Two of these, 200 a year, hold the uprights of a lifting mast together from behind. Sizes are from the mast's middle, y rearward from the front axle, z from the tie's own mid-height.

- Uprights: outer faces at x ±305, from y 170 to 290. A carriage runs between them, so nothing may cross in front of y 290.
- Lower tie: two chain anchor blocks, 70 mm high, are welded to its front. Their rear faces lie at y 335. Each chain pulls up with 3.1 kN at the safe load and 5.9 kN at relief pressure, at x ±72, y 310.
- Lower tie: an M12 U-bolt with legs at x ±37.5 holds the lift cylinder.
- Both ties: a wire guard on M8 screws at x ±270, and an M6 cable clip at x -240, z +10; the upper tie has one at x 240 too.
- Upper tie: two lifting eyes on its back at x ±212, up to 6 kN each.
- Outdoors.

The tie must pass behind the carriage and still grip both uprights. A U does this in one piece: 10 mm S235, laser-cut and bent twice over a 15 mm inner radius. It is 612 mm wide inside, 2 mm more than the uprights. Two bends in 10 mm plate hold that width to about ±1 mm, so with only 0.1 mm a side many ties would not go on. The 612 mm leaves 0.5 to 1.5 mm a side, and clamps draw the arms onto the uprights for welding. The arms reach forward to y 200 and cover most of each upright's flank.

The back's front face lies at y 335, against the anchor blocks. It is 80 mm high, which leaves 5 mm above and below each block for weld.

Chain pull bends it on edge. At relief pressure, 5.9 kN × 233 mm / 10,667 mm³ = 129 MPa; at the safe load, 68 MPa. The pull acts ahead of the plate and adds some twist, so I keep the full 80 mm.

Both ties get the same holes, so there is one part to stock. The upper one's U-bolt holes and the lower one's right-hand clip hole stay empty.

The part in build123d (millimetres):

```python
"""Mast tie."""

from functools import cache
from build123d import *

PLATE = 10
CLEAR = {3: 3.4, 4: 4.5, 5: 5.5, 6: 6.6, 8: 9, 10: 11, 12: 13.5, 14: 15.5, 16: 17.5}
MAST_X = 305
TIE_Y, TIE_FRONT_Y, TIE_H, TIE_R, TIE_PLAY = 335, 200, 80, 15, 1  # play on each side, for the bends' tolerance; clamped shut for welding
TIE_CLIP = (240, 10)
RAM_D = 63
U_BOLT_D = 12
U_BOLT_X = (RAM_D + U_BOLT_D) / 2
GUARD_BAR_X = 270
UP = (0, 0, 1)
REAR = (0, 1, 0)
SIDES = (-1, 1)
ON_BASE = (Align.CENTER, Align.CENTER, Align.MIN)


def bar_from(start, way, d, length, mode=Mode.ADD):
    with Locations(Plane(start, z_dir=way)):
        Cylinder(d / 2, length, align=ON_BASE, mode=mode)


def folded(middle, t, radius, z0, z1):
    """Sheet of thickness t along the middle line, bent at each corner over that inner radius."""
    with BuildSketch(Plane.XY.offset(z0)) as sketch:
        with BuildLine():
            FilletPolyline(*middle, radius=radius + t / 2)
        trace(line_width=t)
    extrude(sketch.sketch, z1 - z0, dir=UP)


def u_shape(half, open_y, back_y):
    return [(-half, open_y), (-half, back_y), (half, back_y), (half, open_y)]


TIE_FOLD = (u_shape(MAST_X + TIE_PLAY + PLATE / 2, TIE_FRONT_Y, TIE_Y + PLATE / 2), PLATE, TIE_R, -TIE_H / 2, TIE_H / 2)


@cache
def make_mast_tie():
    with BuildPart() as part:
        folded(*TIE_FOLD)
        for s in SIDES:
            bar_from((s * U_BOLT_X, TIE_Y, 0), REAR, CLEAR[U_BOLT_D], PLATE, Mode.SUBTRACT)
            bar_from((s * GUARD_BAR_X, TIE_Y, 0), REAR, 8, PLATE, Mode.SUBTRACT)
            bar_from((s * TIE_CLIP[0], TIE_Y, TIE_CLIP[1]), REAR, 6, PLATE, Mode.SUBTRACT)
    return part.part


result = make_mast_tie()
```
